- Carries the sensor head of a driverless truck: a navigation lidar, a camera and lamps, under 10 kg together.
- Datum: top face and centre of a steel foot plate, 300 mm wide and 108 mm deep, with a 44 mm cable hole in its centre.
- The head's bracket has a flat back, which must bear on a vertical face 40 mm behind the datum. It is held by M6 screws 38 mm each side of the middle, at heights 272 and 422 mm.
- Five cables of 5 mm come up through the foot and enter the bracket through a 36 mm hole at height 362 mm. They must be protected on the way.
- The bracket's roof is at height 512 mm.
- Somebody may pull at the head with 500 N. The lidar must not sway.
- Indoors; 300 a year.

Cables inside and a flat face outside both point to a box section. I saw a 120 x 80 x 6 mm tube in S235 to 453 mm, which ends 31 mm above the upper screws and well below the bracket's roof.

Its 80 mm depth puts the rear face exactly 40 mm behind the centre. The 120 mm width keeps the screws, 38 mm out, on the flat and away from the rounded corners. The inside, 108 x 68 mm, clears the whole 44 mm hole in the foot.

Strength is no issue: 500 N at the bracket's roof makes about 255 Nm, or under 5 MPa, and the column's top moves by a few hundredths of a millimetre. The 6 mm wall is there for the threads, since it gives each M6 screw a full diameter of engagement without nuts.

The rear wall gets four tapped holes and the 36 mm cable hole. Both sawn ends are ground free of burrs, and the foot is welded on.

CAD program (FreeCAD, mm):

```python
"""Column."""

import FreeCAD as App
import Part
from FreeCAD import Vector

BRIDGE_Z = 1558
COLUMN = (120, 80, 6)
COLUMN_TOP = 2021
FOOT = 10
HEAD_CABLE_Z = 1930
HEAD_SCREWS = [(x, z) for x in (-38, 38) for z in (1840, 1990)]
Y = Vector(0, 1, 0)


def rounded_bar(width, height, radius, length):
    bar = Part.makeBox(width, height, length, Vector(-width / 2, -height / 2, 0))
    return bar.makeFillet(radius, [e for e in bar.Edges if e.BoundBox.ZLength > length / 2])


def drill(shape, diameter, points, along, depth):
    for p in points:
        shape = shape.cut(Part.makeCylinder(diameter / 2, depth, Vector(*p), along))
    return shape


def box_tube(width, height, wall, length):
    outer = rounded_bar(width, height, 2 * wall, length)
    inner = rounded_bar(width - 2 * wall, height - 2 * wall, wall, length)
    return outer.cut(inner)


low = BRIDGE_Z + FOOT
column = box_tube(*COLUMN, COLUMN_TOP - low)
column = drill(column, 6, [(x, -COLUMN[1] / 2, z - low) for x, z in HEAD_SCREWS], Y, COLUMN[2])
column = drill(column, 36, [(0, -COLUMN[1] / 2, HEAD_CABLE_Z - low)], Y, COLUMN[2])

result = column
Part.show(result)
```
